- Soft bearer between a child's toilet seat and the ceramic rim of the bowl. It stops the seat sliding and protects the glaze.
- Five under each seat, so 500,000 a year.
- Fits a plain round socket under the seat: bore 18 mm at the mouth, narrowing by 0.5° a side, at least 15 mm deep, outside diameter 21 mm. Datum: the socket's end face.
- The rim must lie 5 mm below that face.
- Load: up to 370 N, always pressing the pad toward the socket. A child may pull at it when the seat is folded up.
- If it comes off it must not fit a 31.7 mm small-parts cylinder.
- Wet, with toilet cleaner.

The small-parts rule sets the size: at 35 mm across the pad can't enter the cylinder, even pulled loose. It is 5 mm thick, as the seat's height asks, with a slight taper and a 1.5 mm rounding at the rim side.

TPE grips wet ceramic and can be injection moulded. Use only ever presses the pad home, so the stem needs no barb, and a barb would have to be stripped from the mould. A plain stem, 18.6 mm in an 18 mm bore, is 0.6 mm tight. I estimate that it holds about 50 N, to be tested. Its tip tapers over the last 2 mm so that it starts easily.

The stem is 11 mm long and hollow, with a wall of 4.2 to 4.5 mm behind the tapered tip. That avoids a thick lump that would shrink and lose its fit, and lets the stem give as it is pushed in. The hollow stops 2.5 mm short of the bearing face, which stays closed.

The part in OpenSCAD (millimetres):

```openscad
// Rim pad. The face that bears on the socket is z = 0; the hollow stem is pressed into the socket's bore.

$fn = 96;

WALL = 2.5;
DRAFT = 1;
PAD_H = 5;
PAD_D = 35; // too wide for the 31.7 small-parts cylinder of EN 71-1
PAD_DRAFT = 5;
PAD_FILLET = 1.5;
PAD_STEM_L = 11;
PAD_WALL = 4.5;
PAD_TIGHT = 0.6;
SOCKET_D = 18;

stem = (SOCKET_D + PAD_TIGHT) / 2;
bore = stem - PAD_WALL;
bore_h = PAD_STEM_L + PAD_H;
floor = WALL - PAD_H;

// The rounded lower edge, from the flat bottom up to the drafted side.
function pad_edge(steps = 24) =
    let (
        r = PAD_D / 2 - PAD_H * tan(PAD_DRAFT)
            - PAD_FILLET * (1 - sin(PAD_DRAFT)) / cos(PAD_DRAFT),
        z = PAD_FILLET - PAD_H
    )
    [for (i = [0:steps])
        let (a = -90 + (90 - PAD_DRAFT) * i / steps)
        [r + PAD_FILLET * cos(a), z + PAD_FILLET * sin(a)]];

module pad() {
    difference() {
        rotate_extrude()
            polygon(concat(
                [[0, -PAD_H]],
                pad_edge(),
                [
                    [PAD_D / 2, 0],
                    [stem, 0],
                    [stem - 0.1, PAD_STEM_L - 2],
                    [stem - 1, PAD_STEM_L],
                    [0, PAD_STEM_L]
                ]
            ));
        translate([0, 0, floor])
            cylinder(h = bore_h, r1 = bore, r2 = bore + bore_h * tan(DRAFT));
    }
}

pad();
```
